A robot's forearm is an aluminium casting, 2.1 m long, which fits none of our mills. One jig can only bore it in line, so the ear at its tail has an accurate bore but rough faces. This part must give that ear a true seat for a pivot pin.

z = 0 is the plane where the pin's head must sit; inward is negative.
- Ear: bore of 108, opened by a 90° cone from 108 at z = -10 to 128 at z = 0. The cast faces lie at about z = -4 and, on the inner side, z = -59.
- Pin: steel, shank 61.97, head 122 across, to be screwed down at z = 0 by six M8 on a circle of 92.
- A link swings past the inner side; its cover reaches z = -65.
- Load: 30 kN across the pin in this ear, reversing.
- The joint must stay tight from a cold start to a warm arm, for good. 150 a year.

Since no mill can face the ear, every true surface has to come from a lathe. I turn a sleeve from 6061 tube and shrink it in. Being aluminium like the casting, it grows with it and keeps its grip when warm; steel would loosen.

Its outside is 108.09 mm, a grip of 0.09. A 45° flank under the collar lands on the ear's cone and stops it at the right depth, so the rough face has no say. The collar is 116 mm across and stands 4 mm proud of the casting, which gives the pin's head a clean seat.

The sleeve is 59 mm long and ends 6 mm short of the link's cover. The pin presses on it with 30 kN / (62 x 59) = 8 MPa. I bore it to 61.94 mm, and shrinking closes it by about 0.03, to 61.91. Six M8 threads, 20 mm deep on a 92 mm circle, hold the pin's head.

The bore has to grip the pin. One that closes to 62.00 mm leaves the shank 0.03 of play, and round a steel pin an arm 40 K warmer adds 62 x 40 x 0.000011 = 0.03. The screws can't stop it: at about 20 kN each and a friction of 0.15 they hold 18 kN of the 30. At 61.91 the bore grips the shank by 0.06, half of which is left on the warm arm. That half still presses with 0.03 / 62 x 70000 / 2.55 = 13 MPa, where 2.55 stands for the give of sleeve and pin, so the load's 8 MPa can't open the joint. An error of 0.01 in the bore costs 4 of the 13, and I allow no more. The pin goes in with ear and sleeve warmed by 80 K, which opens the bore by 0.11.

The model, in CadQuery:

```python
"""Tail housing."""

import math
import cadquery as cq

FIT = 0.03  # comes off pins and spigots
GAP = 2  # between a seal cover and what it turns beside
CAST_GAP = 6  # between what moves and a face that stays as cast
PITCH = {3: 0.5, 4: 0.7, 5: 0.8, 6: 1, 8: 1.25, 10: 1.5, 12: 1.75, 16: 2, 20: 2.5}

MEDIUM_SHANK = 62
MEDIUM_CARRIER = 63
MEDIUM_PIN_SCREWS = (92, 6, 8)  # circle's diameter, count, screw
CRANK_BACK = 95
CRANK_FACE = CRANK_BACK + MEDIUM_CARRIER
TAIL_EAR = CRANK_BACK - GAP + CAST_GAP  # the ear's inner face, which stays as cast
HOUSING_GRIP = 0.09
PIN_GRIP, CLOSING = 0.06, 0.03  # of the bore on the pin's shank, half of it left when warm; and what shrinking in takes off the bore
HOUSING_SEAT = 10
HOUSING_COLLAR = 4
TAIL_D = 108

# A sleeve that is shrunk into the forearm; z = 0 is the face with the collar.
bore = MEDIUM_SHANK - FIT - PIN_GRIP + CLOSING
d, end, collar = TAIL_D + HOUSING_GRIP, TAIL_EAR - CRANK_FACE, TAIL_D + 2 * HOUSING_COLLAR

housing = (
    cq.Workplane("XZ")
    .polyline([
        (bore / 2, end),
        (d / 2, end),
        (d / 2, HOUSING_GRIP / 2 - HOUSING_SEAT),
        (collar / 2, HOUSING_COLLAR - HOUSING_SEAT),
        (collar / 2, 0),
        (bore / 2, 0),
    ])
    .close()
    .revolve(360, (0, 0, 0), (0, 1, 0))
    .faces("<Z").edges().chamfer(1)
    .faces(">Z").edges(cq.selectors.RadiusNthSelector(0)).chamfer(1)
    .faces(">Z").edges(cq.selectors.RadiusNthSelector(-1)).chamfer(0.5)
)

# Tapped holes: the thread, then its core hole with the drill's point
ring_d, count, screw = MEDIUM_PIN_SCREWS
pitch = PITCH[screw]
depth = 3 * screw - 4
drilled = depth + math.ceil(3 * pitch)
core = round(screw - pitch + 0.01, 1)

tapped = (
    cq.Workplane("XZ")
    .polyline([
        (0, 0),
        (screw / 2, 0),
        (screw / 2, -depth),
        (core / 2, -depth),
        (core / 2, -drilled),
        (0, -drilled - 0.3 * core),
    ])
    .close()
    .revolve(360, (0, 0, 0), (0, 1, 0))
    .val()
)
holes = (
    cq.Workplane("XY")
    .polarArray(ring_d / 2, 0, 360, count)
    .eachpoint(lambda loc: tapped.moved(loc))
)

result = housing.cut(holes)
```
